A vehicle charges through two copper contacts in its flank, and this block holds them and keeps them apart from the steel round them: 48 V, 20 A.

It mounts behind a 5 mm steel plate. Datum is the plate's inner face at the middle of its window, which is 97 × 46 with corners of 5.5. The plate has two countersunk M4 holes, 57 either side along the window. The contacts are 44 apart, also along the window. Each has a head 34 across and 5 thick, whose back lies level with the datum, and a stem of 8.9 that runs 8 mm inward to a cable lug.

The charging post's pins press each contact inward with 50 N. Indoor use, with damp and dust. One per vehicle, 300 a year.

Acetal insulates, hardly takes up water and mills cleanly. At 300 a year milling needs no mould.

A flange of 130 × 55 × 8 lies against the plate from behind, and a boss of 96 × 45 × 4 fills the window with 0.5 mm of play. Each contact sits in a pocket of 34.4, 4 deep, so its face stands 1 mm proud and the pin meets copper first. Between the pockets remain 9.6 mm of acetal, and above and below them 5.3 mm before the steel begins. The stem's hole is 9.0 and runs through to the back, where the stem ends flush for its lug.

The pins push the block away from the plate, so the M4 threads in the flange carry 100 N between them. With some 7 mm engaged, that is only about 1 MPa of shear.

The part in OpenSCAD (millimetres):

```openscad
// Charge block.

$fn = 96;

CHARGE_BLOCK = [130, 55, 8];
CHARGE_BOSS = [96, 45, 4];
CHARGE_CORNERS = [4, 5];
CONTACT = [34, 5];
CONTACT_STEM = 8.9;
CONTACT_SUNK = 4;
CONTACTS_APART = 44;
CHARGE_SCREWS_APART = 114;

eps = 0.01;

module rounded_rectangle(x, y, r) {
    offset(r = r)
        square([x - 2 * r, y - 2 * r], center = true);
}

module bore(d, start, end, apart) {
    for (i = [1, -1])
        translate([i * apart / 2, 0, start])
            cylinder(d = d, h = end - start);
}

module holes(d, apart) {
    bore(d, -CHARGE_BLOCK[2] - eps, CHARGE_BOSS[2] + eps, apart);
}

difference() {
    union() {
        translate([0, 0, -CHARGE_BLOCK[2]])
            linear_extrude(CHARGE_BLOCK[2])
                rounded_rectangle(CHARGE_BLOCK[0], CHARGE_BLOCK[1], CHARGE_CORNERS[0]);
        translate([0, 0, -eps])
            linear_extrude(CHARGE_BOSS[2] + eps)
                rounded_rectangle(CHARGE_BOSS[0], CHARGE_BOSS[1], CHARGE_CORNERS[1]);
    }
    bore(CONTACT[0] + 0.4, CHARGE_BOSS[2] - CONTACT_SUNK, CHARGE_BOSS[2] + eps, CONTACTS_APART);
    holes(CONTACT_STEM + 0.1, CONTACTS_APART);
    holes(4, CHARGE_SCREWS_APART);
}
```
